Two equal links, one above the other, carry the elbow of a 150 kg lifting arm and keep it level. This is the long member of each. Distances run from the root pin's axis.

- Root boss: 70 mm outside, axis across the link at 0
- Tip boss: 66 mm outside, axis across the link at 1510 mm
- The links' pins are 125 mm apart; at 30 degrees the links close to 108 mm between centres
- The lower link passes between bracket plates 70 mm apart
- Hoses run inside, and enter and leave below through oval collars 121.5 × 41.5 mm, centred at 120 and 1335 mm; the collars also carry load past the openings
- Worst loads, on the upper link: 2.7 kN m bending at 1135 mm with 46 kN pull; separately, 1.6 kN m torsion
- Indoors, painted with its neighbours
- 120 a year

Torsion asks for a closed section and the hoses want a hollow one, so I take 60 × 60 × 6 box tube in S355, sawn to length. It passes between the 70 mm plates with 5 mm a side, and leaves 48 mm between the links at their closest.

At the worst place bending gives 2.7 kN m / 18.7 cm³ = 144 MPa and the pull 38, together about 180 MPa against a yield of 355. Torsion gives 46 MPa.

Both ends are milled to a half round, 70 mm at the root and 66 at the tip, so that the tube wraps the bosses and can be welded along the whole joint. The two slots, 122 × 42 mm, cut only the underside. They leave the collars 0.5 mm of play, close enough to weld them in as part of the wall.

CAD program (CadQuery, mm):

```python
"""Link tube. Coped at both ends for the bosses; a collar is welded into each slot in its underside."""

import cadquery as cq

BOSS_D = 66
ROOT_BOSS_D = 70
LINK_L, LINK_W, LINK_WALL = 1510, 60, 6
LINK_COPES = (0, ROOT_BOSS_D), (LINK_L, BOSS_D)
HOSE_SLOTS = (120, 1335)
COLLAR_SEAT = (122, 42)


def box_section(width, wall, length):
    outer = cq.Workplane("XZ").rect(width, width).extrude(-length).edges("|Y").fillet(2 * wall)
    inner = (
        cq.Workplane("XZ")
        .rect(width - 2 * wall, width - 2 * wall)
        .extrude(-length)
        .edges("|Y")
        .fillet(wall)
    )
    return outer.cut(inner)


tube = box_section(LINK_W, LINK_WALL, LINK_L)
for y, d in LINK_COPES:
    tube = tube.cut(cq.Workplane("YZ").moveTo(y, 0).circle(d / 2).extrude(LINK_W, both=True))

slots = (
    cq.Workplane("XY")
    .pushPoints([(0, u) for u in HOSE_SLOTS])
    .slot2D(*COLLAR_SEAT, angle=90)
    .extrude(-LINK_W)
)

result = tube.cut(slots)
```
